Carry a wafer chuck at up to 10,000 rpm and 0.43 N m peak torque, and bring suction up to it through the shaft: that is this part's job in a spin coater, 200 a year. Heights count from the mounting plate's top.

The chuck's bushing has a 7:24 socket, 13.85 mm wide at 7.5 and 10 mm at 20.7, and a slot 3.3 mm wide from 7.5 to 14. An M4 hollow screw reaches down to 14.7. The chuck must lift off by hand. Bearings are 12 x 24 x 6 mm from -2 to 4 and 8 x 22 x 7 mm from -31 to -24. Lip seals for a 6 mm shaft sit at -41 to -34 and -55 to -48, with the suction chamber between them. A coupling of 6 mm bore clamps from -70 to -59. Available: a 3 x 6 mm pin, a 12 mm shaft circlip and an O-ring 8.5 x 1.5 mm.

Lip seals need a hard, smooth track, so I use 420 stainless, turned and drilled soft, hardened at the seals, then ground.

- **Nose:** a 7:24 taper from 14 mm centres the chuck and releases by hand. The O-ring's groove, 8.9 mm across at 16.5, squeezes it about 22%.
- **Suction path:** a 2.5 mm bore runs from the top to -46 and meets a 2 mm cross hole at -44.5. That hole is countersunk to spare the seal lip passing over it.
- **Tail:** 5.99 mm. Torsion is 430 / 41 = 10.5 MPa in the plain tail and perhaps four times that at the cross hole, still low for this steel.
- **Pin hole:** blind, with at least 0.8 mm of wall left to the screw hole, so suction does not leak past the pin. A second hole at -8 offsets most of the pin's weight.
- **Upper bearing:** a 14 mm shoulder above and a circlip groove below locate it. The tail's tapered tip helps it into the seals.

The part in FreeCAD (millimetres):

```python
"""Spindle."""

import math
import FreeCAD as App
import Part
from FreeCAD import Vector

M4 = (4, 0.7)
FINE_EDGE = 0.3
SHAFT_D, JOURNAL_D, TAIL_D = 12, 8, 6
UPPER_BEARING, UPPER_BEARING_Z = (SHAFT_D, 24, 6), -2
LOWER_BEARING, LOWER_BEARING_Z = (JOURNAL_D, 22, 7), -31
UPPER_BEARING_TOP, LOWER_BEARING_TOP = UPPER_BEARING_Z + UPPER_BEARING[2], LOWER_BEARING_Z + LOWER_BEARING[2]
PORT_Z = -44.5
SHAFT_CLIP_D = 11.5
SHAFT_CLIP_W = 1.1
SPINDLE_TOP, SPINDLE_END, SHOULDER_D, SHOULDER_TOP, TAIL_TOP = 20, -70, 14, 7, -33.5
NOSE_TAPER = 7 / 24  # centres and squares the chuck, and lets go by hand; nose and socket are blued to one pair of gauges, within 0.1 in height
SLIP_D, CLAMP_D, TIP_D, TIP_L = SHAFT_D - 0.03, TAIL_D - 0.01, 4.5, 2  # the upper bearing, the coupling and the seals slide over these
RELIEF_W, RELIEF_DEPTH = 1.1, 0.25
GLAND_D = 8.9
GLAND_W = 2
GLAND_Z = 16.5
SPINDLE_TAP, SPINDLE_DRILL, SPINDLE_BORE, SPINDLE_BORE_END, CROSS_HOLE_D, CROSS_HOLE_SINK = 7, 10, 2.5, PORT_Z - 1.5, 2, 3
PIN_Z = 12
PIN_X = 2.8
PIN_HOLE_D = 2.97
BALANCE_Z = -8


def rod(d, z0, z1):
    """A cylinder between two heights."""
    return Part.makeCylinder(d / 2, z1 - z0, Vector(0, 0, z0))


def taper(d0, z0, d1, z1):
    """A cone that rises from z0 to z1."""
    return Part.makeCone(d0 / 2, d1 / 2, z1 - z0, Vector(0, 0, z0))


def drilled(d, depth):
    """A blind hole with its 140 degree point."""
    return rod(d, -depth, 0).fuse(taper(0, -depth - d / 2 / math.tan(math.radians(70)), d, -depth))


def core(thread):
    return round(thread[0] - thread[1], 1)


def tapped(thread, length, depth):
    return drilled(core(thread), depth).fuse(rod(thread[0], -length, 0))


def rims(shape, *places):
    """The circular edges at these (diameter, height)."""
    return [e for e in shape.Edges if isinstance(e.Curve, Part.Circle)
            for d, z in places if abs(e.Curve.Radius - d / 2) + abs(e.Curve.Center.z - z) < 1e-4]


def nose(z):
    """The diameter of the spindle's taper at this height."""
    return SHOULDER_D - NOSE_TAPER * (z - SHOULDER_TOP)


def crosswise(shape, z):
    """The shape turned from the z axis to the x axis, at this height."""
    place = App.Placement(Vector(0, 0, z), App.Rotation(Vector(0, 1, 0), 90))
    return shape.transformed(place.toMatrix())


gland_bottom, gland_top = GLAND_Z - GLAND_W / 2, GLAND_Z + GLAND_W / 2
spindle = taper(nose(gland_top), gland_top, nose(SPINDLE_TOP), SPINDLE_TOP).multiFuse([
    rod(GLAND_D, gland_bottom, gland_top),
    taper(SHOULDER_D, SHOULDER_TOP, nose(gland_bottom), gland_bottom),
    rod(SHOULDER_D, UPPER_BEARING_TOP, SHOULDER_TOP),
    rod(SHAFT_D - 2 * RELIEF_DEPTH, UPPER_BEARING_TOP - RELIEF_W, UPPER_BEARING_TOP),
    rod(SHAFT_D, UPPER_BEARING_Z, UPPER_BEARING_TOP - RELIEF_W),  # upper journal
    rod(SHAFT_CLIP_D, UPPER_BEARING_Z - SHAFT_CLIP_W, UPPER_BEARING_Z),
    rod(SLIP_D, LOWER_BEARING_TOP, UPPER_BEARING_Z - SHAFT_CLIP_W),
    rod(JOURNAL_D - 2 * RELIEF_DEPTH, LOWER_BEARING_TOP - RELIEF_W, LOWER_BEARING_TOP),
    rod(JOURNAL_D, LOWER_BEARING_Z, LOWER_BEARING_TOP - RELIEF_W),  # lower journal
    taper(CLAMP_D, TAIL_TOP, JOURNAL_D, LOWER_BEARING_Z),
    rod(CLAMP_D, SPINDLE_END + TIP_L, TAIL_TOP),  # tail, for seals and coupling
    taper(TIP_D, SPINDLE_END, CLAMP_D, SPINDLE_END + TIP_L),
]).removeSplitter()
spindle = spindle.makeChamfer(FINE_EDGE, rims(spindle, (nose(SPINDLE_TOP), SPINDLE_TOP), (SLIP_D, LOWER_BEARING_TOP)))

thread_hole = tapped(M4, SPINDLE_TAP, SPINDLE_DRILL).fuse(taper(M4[0], -FINE_EDGE, M4[0] + 2 * FINE_EDGE, 0))
spindle = spindle.cut(thread_hole.translated(Vector(0, 0, SPINDLE_TOP)))
spindle = spindle.cut(rod(SPINDLE_BORE, SPINDLE_BORE_END, SPINDLE_TOP))

# countersunk to pass the upper seal's lip
sink_x = CLAMP_D / 2 - (CROSS_HOLE_SINK - CROSS_HOLE_D) / 2
cross_hole = rod(CROSS_HOLE_D, 0, sink_x).fuse(
    taper(CROSS_HOLE_D, sink_x, CROSS_HOLE_SINK + 2, CLAMP_D / 2 + 1))  # the 90 degree sink runs on 1 mm clear of the tail
spindle = spindle.cut(crosswise(cross_hole, PORT_Z))

for z in (PIN_Z, BALANCE_Z):  # the pin bottoms in one; the other offsets its weight
    spindle = spindle.cut(crosswise(rod(PIN_HOLE_D, PIN_X, SHAFT_D), z))

result = spindle.removeSplitter()
Part.show(result)
```
